- Fixes a wheelchair's control console on top of a post.
- Datum: the centre of the console's flat underside, which is 76 × 72 mm; x square to the buttons' face, y along it.
- Console: four pilot holes for 4.2 mm tapping screws at x ±14, y ±23. A 5 mm lead comes out at (0, −24).
- Post: steel tube, 19 mm outside, on the vertical axis, ending 8 mm below the datum. An M4 bolt crosses it along x, 22 mm below the datum.
- Load: a 150 N level push, 93 mm above the datum.
- Indoors, wiped daily.
- A single piece is needed each year.

A single piece under a light load points to a PETG print. I build it upside down: the flange lies on the bed and the collar rises from it with its bore open, so nothing needs support.

The flange is 44 × 60 × 8 mm, just large enough for the four screws and a 7 mm hole for the lead, which passes beside the collar. It is closed above the post, so the console's weight rests on the tube's end and not on the bolt.

The collar is 30 mm square with a 19.3 mm bore, and holds 26 mm of the post. A 150 N push makes about 17 N m at the middle of that grip. Over the 2,900 mm³ that the bolt hole leaves of the collar this is some 6 MPa, which matters because it pulls the printed layers apart. Six perimeters put solid plastic where that stress is highest, with 60% fill behind. The 4.5 mm cross hole takes the M4 bolt that stops the console turning.

CAD program (FreeCAD, mm):

```python
"""Console clamp. Its flange lies under the console at z = 0."""

import FreeCAD as App
import Part
from FreeCAD import Vector

SIDES = (-1, 1)  # the two sides of the centre, along x or y
CLEAR = {3: 3.4, 4: 4.5, 5: 5.5, 6: 6.6, 8: 9}  # clearance holes for metric screws
MAST_D = 19
CLAMP, CLAMP_COLLAR, CLAMP_SCREW_Y, CLAMP_BOLT = (44, 60, 8), (30, 34), 23, 22
CONSOLE_LEAD = (0, -24)


def pockets(points, d, low, high):
    """Upright rounds from low to high at each of the points."""
    return [Part.makeCylinder(d / 2, high - low, Vector(x, y, low)) for x, y in points]


def pad_on(size, radius, low, high):
    width, length = size
    pad = Part.makeBox(width, length, high - low, Vector(-width / 2, -length / 2, low))
    upright = [e for e in pad.Edges if e.BoundBox.ZLength > (high - low) / 2]
    return pad.makeFillet(radius, upright)


CLAMP_SCREWS = [(a * 14, b * CLAMP_SCREW_Y) for a in SIDES for b in SIDES]

clamp = pad_on(CLAMP[:2], 4, -CLAMP[2], 0)
clamp = clamp.fuse(pad_on((CLAMP_COLLAR[0],) * 2, 8, -CLAMP_COLLAR[1], 0)).removeSplitter()

holes = pockets([(0, 0)], MAST_D + 0.3, -CLAMP_COLLAR[1], -CLAMP[2])
holes += pockets(CLAMP_SCREWS, CLEAR[4], -CLAMP[2], 0)
holes += pockets([CONSOLE_LEAD], 7, -CLAMP[2], 0)
holes.append(Part.makeCylinder(CLEAR[4] / 2, CLAMP_COLLAR[0],
                               Vector(-CLAMP_COLLAR[0] / 2, 0, -CLAMP_BOLT), Vector(1, 0, 0)))
for hole in holes:
    clamp = clamp.cut(hole)

result = clamp.removeSplitter()
Part.show(result)
```
